Clamps the end of a webbing strap to a frame, cuff or shell of a leg exoskeleton, so that the fixings don't tear out of the cloth.

- Webbing: 2 to 3 mm thick; straps 50 or 38 mm wide, and broad panels that take several plates.
- Fixings: two M4 button-head screws or 4 mm rivets, 24 mm apart across the strap. Screw heads are 7.6 mm across.
- Neighbours of its own kind: in one place four lie end to end at 46 mm centres; in another, two lie side by side at 35 mm.
- Load: a calf strap is pulled with 688 N (110 N m at 160 mm), shared by its two ends, so 344 N a plate.
- Hands and clothes brush over it, and the webbing bears on its edges.
- 1,200 a year.

With 1,200 a year and one shape for every strap, a flat piece is the cheapest answer: laser-cut from 2 mm 5052 sheet, tumbled so that its edges cut no threads, and anodised.

It is 44 mm long, which leaves 2 mm between plates at 46 mm centres and covers all but 3 mm at each edge of a 50 mm strap. At 20 mm wide it stays 15 mm from a neighbour alongside. The two 4.5 mm holes take screw or rivet, and have 7.75 mm of metal to the end and to the sides alike. Even if the clamping did nothing, 344 N on two 4 mm shanks in 2 mm sheet is 21.5 MPa, which 5052 bears easily. The corners have a 4 mm radius, as hands touch them.

CAD program (CadQuery, mm):

```python
"""Strap plate."""

import cadquery as cq

CLEAR = {3: 3.4, 4: 4.5, 5: 5.5, 6: 6.6, 8: 9, 10: 11}


def grid(xs, ys):
    return [(x, y) for x in xs for y in ys]


STRAP_SPREAD = 12
STRAP_PLATE = (44, 20, 2)


def slab(length, width, thickness, corner, holes=()):
    part = (
        cq.Workplane("XY")
        .rect(length, width)
        .extrude(thickness)
        .edges("|Z")
        .fillet(corner)
    )
    for points, d in holes:
        part = part.cut(
            cq.Workplane("XY").pushPoints(points).circle(d / 2).extrude(thickness)
        )
    return part


result = slab(*STRAP_PLATE, 4, [(grid((-STRAP_SPREAD, STRAP_SPREAD), [0]), CLEAR[4])])
```
